Process gas, up to 500 sccm each of oxygen, argon or hydrogen, enters a vacuum chamber through this fitting in its aluminium ceiling. On the fitting's axis the ceiling has an M10 thread 17.5 mm deep with a 4.5 mm hole below it, and in its top face an O-ring groove from 13.4 to 18.6 mm across; the supply tube ends in a 1/4 inch face-seal nut whose sealing plane lies 34 mm above the ceiling and whose skirt reaches 12.7 mm below that plane. The nearest obstacle stands 34 mm from the axis, the joint must be leak-tight, and 30 are needed a year.

Two seals at opposite ends and oxygen inside call for one piece without joints. I turn it from 316L bar, with a 4.6 mm bore right through.

Below, an M10 stud 15 mm long stops short of the thread's end, so the shoulder always comes down on the ceiling. A 3 mm relief under the shoulder lets it seat flat.

The shoulder is a hexagon, 22 mm across flats, so it covers the 18.6 mm groove by 1.7 mm even at the flats. It also takes the spanner that holds the fitting while the tube's nut is tightened. Its corners are turned down to 24 mm.

Above it comes the standard male face-seal end with its 9/16-18 thread and raised bead, 34 mm up. The hexagon ends at 15 mm and the nut's skirt at 21.3 mm, so the two stay 6.3 mm apart.

The model, in OpenSCAD:

```openscad
// Gas feed. It screws into the ceiling, and its hexagon bears on an O-ring there.

$fn = 96;

SEAL_THREAD = 14.29;
GAS_BORE = 4.6;
SEAL_NOSE = [12.2, 4.8];
SEAL_BEAD = 0.4;
FEED_HIGH = 34;
FEED_HEXAGON = 22;
FEED_CORNERS = 24;
FEED_STUD = [10, 15];
FEED_NOSE = 16;
FEED_RELIEF = 3;
eps = 0.01;

m = FEED_STUD[0];
long = FEED_STUD[1];
neck = FEED_HIGH - FEED_NOSE;
shoulder = neck - FEED_RELIEF;
root = m - 2.3;

// Revolves a profile of [diameter, z].
module turned(profile) {
    rotate_extrude()
        polygon([for (p = profile) [p[0] / 2, p[1]]]);
}

module hexagon(flats, long) {
    linear_extrude(long)
        circle(r = flats / 2 / cos(30), $fn = 6);
}

// A 1/4 male face-seal end, with its bead at the top: its profile from the thread up to the bore.
function seal_nose(top, long) =
    let (d = SEAL_NOSE[0], plain = top - SEAL_NOSE[1], face = top - SEAL_BEAD)
    [
        [SEAL_THREAD, top - long], [SEAL_THREAD, plain],
        [d, plain], [d, face],
        [9.1, face], [8.3, top], [7.4, top], [6.6, face], [GAS_BORE, face]
    ];

intersection() {
    turned(concat(
        [
            [GAS_BORE, -long], [m - 2, -long], [m, 1 - long],
            [m, -FEED_RELIEF], [root, -FEED_RELIEF], [root, 0],
            [FEED_CORNERS, 0], [FEED_CORNERS, shoulder],
            [12, shoulder], [12, neck]
        ],
        seal_nose(FEED_HIGH, FEED_NOSE)
    ));
    translate([0, 0, -long - eps])
        hexagon(FEED_HEXAGON, long + FEED_HIGH + 2 * eps);
}
```
